This ring carries a robot arm on the outside of a reducer's output bearing. Let z = 0 be the face where a gear's rim seats. The rim is 108.19 mm across and 3.3 mm thick, with the arm's flange behind it, and this ring must centre it. The arm's register is 110 mm.

Twelve M4 bolts on a 102 mm circle pass through rim and ring, the first at 15°. Four M3 × 8 screws on the same circle, from 0°, come through the rim and hold it. An O-ring, 90 × 1.8, seals against the rim's flat face.

Forty-two rollers of 6.3 mm, crossed at 45°, run on an 85.3 mm circle at z = 7, round an 85 mm inner ring. They go in through a plugged hole in the inner ring. A lip seal, 85 × 95 × 4.5, closes the gap at the front. Stay behind z = 20.5.

It carries 150 N m of tilt and 1 kN radial, with 5.5 kN of pull in each M4 bolt, in grease. We make 5,000 a year.

One piece has to be raceway, flange and seal housing. Bearing steel 100Cr6 suits the raceway. The ring is forged, turned and drilled, then induction hardened at the raceway only and ground.

The body runs 18.7 mm forward of the rim's seat. A thin skirt, 108.2 mm in bore, reaches 3.2 mm back round the rim and centres it with 0.01 mm of play. It stops 0.1 mm short of the rim's rear face, so the arm clamps the rim and not the skirt.

The V raceway comes within 1.6 mm of the 4.5 mm bolt holes, the thinnest wall beside it. The 85.6 mm bore leaves 0.3 mm round the inner ring. The seal sits flush in a 95 mm seat with a 20° lead-in, and a 91 mm relief behind it keeps the lip off the shoulder. The O-ring's groove is 1.35 mm deep, a quarter less than its cord. The M3 threads are 6 mm deep, for screws that reach 4.7 mm in.

The model, in CadQuery:

```python
"""Outer ring. Output flange and outer ring of the roller bearing. z = 0 is the floor that the gear's rim lies on, and a rim screw (M3) lies on +X."""

from math import radians, sqrt, tan
import cadquery as cq

FLANGE_D = 110  # pilot 110 h7
RING_D = 85  # outside of the inner ring
EDGE, FINE_EDGE = 0.3, 0.2
ROOT_R = 0.5  # inside corners of the seal's seat and of the relief behind it
M3, M4, M5 = 3, 4, 5
PITCH = {M3: 0.5, M4: 0.7, M5: 0.8}
M4_CLEAR = 4.5
M3_DEPTH = 6
DRILL_PAST = 1.5  # core hole beyond a blind thread
DRILL_POINT = 140
FLANGE_CIRCLE, FLANGE_HOLES = 102, 12
SCREWS = 4  # M3, which hold the gear's rim
FLANGE_HOLE_ANGLE = 180 / FLANGE_HOLES  # from a rim screw
OUTER_WIDTH = 18.7
OUTER_BORE = 85.6
RACE_D = (RING_D + OUTER_BORE) / 2
OUTER_RACE_Z = 7
ROLLER_D = 6.3
VEE = ROLLER_D / sqrt(2)  # half the diagonal of the square track; no play: the rollers' size grade is picked for a light preload
RELIEF_WIDTH, RELIEF_REACH = 0.5, 4.5  # wheel relief at the root of each V, from the track's middle
SKIRT_LENGTH, SKIRT_ROOT_R = 3.2, 0.2  # the outer ring reaches back round the gear's rim and centres it, 0.1 short of the rim's rear face
SKIRT_BORE = 108.2
SEAL_D = 95
SEAL_WIDTH = 4.5
SEAL_LEAD_ANGLE = 20
CASE_LEAD = 0.7
LIP_ROOM_D, LIP_ROOM_DEPTH = 91, 1
FACE_RING_D = 90
FACE_GROOVE_D, FACE_GROOVE_DEPTH = 94.8, 1.35
REAR = cq.Plane(origin=(0, 0, 0), xDir=(1, 0, 0), normal=(0, 0, -1))


def lead_width(length):
    """How far a seal's lead-in of that length runs across."""
    return length * tan(radians(SEAL_LEAD_ANGLE))


def rims(part, *places):
    """The circular edges about Z at each (diameter, z)."""
    return part.edges("%CIRCLE").filter(lambda e: any(
        abs(e.radius() - d / 2) < 1e-4 and (e.Center() - cq.Vector(0, 0, z)).Length < 1e-4 for d, z in places))


def tapped_hole(d, depth):
    """Cutter for a blind thread from z = 0 down, with its core hole and drill point."""
    core, floor = (d - PITCH[d]) / 2, depth + DRILL_PAST
    return (
        cq.Workplane("XZ")
        .polyline([(0, 0), (0, -floor - core / tan(radians(DRILL_POINT / 2))), (core, -floor), (core, -depth),
                   (d / 2, -depth), (d / 2, 0)])
        .close()
        .revolve(360, (0, 0, 0), (0, 1, 0))
    )


def track(z):
    """The rollers' square track, standing on its corner: each ring takes one V of it."""
    middle = cq.Workplane("XZ").moveTo(RACE_D / 2, z)
    vee = middle.polygon(4, 2 * VEE).revolve(360, (0, 0, 0), (0, 1, 0))
    relief = (
        cq.Workplane("XZ")
        .moveTo(RACE_D / 2, z)
        .rect(2 * RELIEF_REACH, RELIEF_WIDTH)
        .revolve(360, (0, 0, 0), (0, 1, 0))
    )
    return vee.union(relief)


def face_groove():
    """Groove for an O-ring 90 x 1.8."""
    return cq.Workplane("XY").circle(FACE_GROOVE_D / 2).circle(FACE_RING_D / 2).extrude(FACE_GROOVE_DEPTH)


thread, shoulder = tapped_hole(M3, M3_DEPTH).val(), OUTER_WIDTH - SEAL_WIDTH

# seal seat with its lead-in, and room for the lip
seal_seat = (
    cq.Workplane("XZ")
    .polyline([
        (0, shoulder - LIP_ROOM_DEPTH),
        (LIP_ROOM_D / 2, shoulder - LIP_ROOM_DEPTH),
        (LIP_ROOM_D / 2, shoulder),
        (SEAL_D / 2, shoulder),
        (SEAL_D / 2, OUTER_WIDTH - CASE_LEAD),
        (SEAL_D / 2 + lead_width(CASE_LEAD), OUTER_WIDTH),
        (0, OUTER_WIDTH),
    ])
    .close()
    .revolve(360, (0, 0, 0), (0, 1, 0))
)

ring = (
    cq.Workplane("XY", origin=(0, 0, -SKIRT_LENGTH))
    .circle(FLANGE_D / 2)
    .circle(OUTER_BORE / 2)
    .extrude(SKIRT_LENGTH + OUTER_WIDTH)
    .cut(cq.Workplane("XY").circle(SKIRT_BORE / 2).extrude(-SKIRT_LENGTH))
    .cut(seal_seat)
    .cut(track(OUTER_RACE_Z))
    .cut(face_groove())
)
ring = rims(ring, (SEAL_D, shoulder), (LIP_ROOM_D, shoulder - LIP_ROOM_DEPTH)).fillet(ROOT_R)
ring = rims(ring, (SKIRT_BORE, 0)).fillet(SKIRT_ROOT_R)
ring = rims(ring, (FLANGE_D, OUTER_WIDTH), (OUTER_BORE, 0), (SKIRT_BORE, -SKIRT_LENGTH)).chamfer(EDGE)
ring = rims(ring, (FLANGE_D, -SKIRT_LENGTH)).chamfer(FINE_EDGE)

flange_holes = (
    cq.Workplane("XY", origin=(0, 0, -SKIRT_LENGTH))
    .polarArray(FLANGE_CIRCLE / 2, FLANGE_HOLE_ANGLE, 360, FLANGE_HOLES)
    .circle(M4_CLEAR / 2)
    .extrude(SKIRT_LENGTH + OUTER_WIDTH)
)
threads = (
    cq.Workplane(REAR)
    .polarArray(FLANGE_CIRCLE / 2, 0, 360, SCREWS)
    .eachpoint(lambda loc: thread.moved(loc), True)
)

result = ring.cut(flange_holes).cut(threads)
```
